A boom's mount has two 10 mm steel side plates with outer faces 130 mm apart. Please design the hub that joins them at the pivot and holds the pivot shaft. Zero is midway between the plates.

The shaft is ground to 24.92 mm, passes right through and turns with the mount. It runs in fixed bushes outside the hub, whose flange faces are at -80.0 and +69.6 mm. The hub locates the mount sideways between these flanges and must not bind. The flanges are 38 mm in diameter.

The worst load is 8 kN across the shaft, 100 mm to the negative side of zero, when the stretched-out boom is cranked up from its lowest position. The holes in the side plates will be cut to suit your hub. 600 a year.

The hub is a plain piece of thick S355 tube, 38 mm outside, sawn 148 mm long and welded into both side plates. It reaches from -79.2 to +68.8 mm, so each end has 0.8 mm of play to its flange. It is longer on the negative side because the flange there stands further out. The outside diameter matches the flanges, so the full end face can bear on them.

The load acts 35 mm outside the nearest plate. That is 8 kN x 35 mm = 280 Nm, and on the tube's 4,378 mm³ it gives 64 MPa, even if the shaft is given no share.

Welding pulls a bore out of round. The tube therefore starts with a smaller bore and is drilled and reamed to 25 mm once it is welded in. The shaft then slides through with 0.08 mm of play. The finished surfaces are masked from paint.

The model, in FreeCAD:

```python
"""Pivot boss, along z. Its end at -79.2 mm lies on z = 0, so the middle between the plates is at z = 79.2."""

import FreeCAD as App
import Part
from FreeCAD import Vector

HEAVY = 10
SHAFT_D = 25
END_PLAY = 0.8
BUSH_FLANGE = 4
BAR_W = 25.4
LEG_Y = 96.3
BOSS_D = 38
SECTOR_T = 25
WORM_Y = -96.5

HEAD_Y = LEG_Y - BAR_W / 2 - HEAVY
BOSS_Y = (WORM_Y + SECTOR_T / 2 + BUSH_FLANGE + END_PLAY, HEAD_Y - BUSH_FLANGE - END_PLAY)
length = BOSS_Y[1] - BOSS_Y[0]

boss = Part.makeCylinder(BOSS_D / 2, length)
bore = Part.makeCylinder(SHAFT_D / 2, length + 2, Vector(0, 0, -1))

result = boss.cut(bore)
Part.show(result)
```
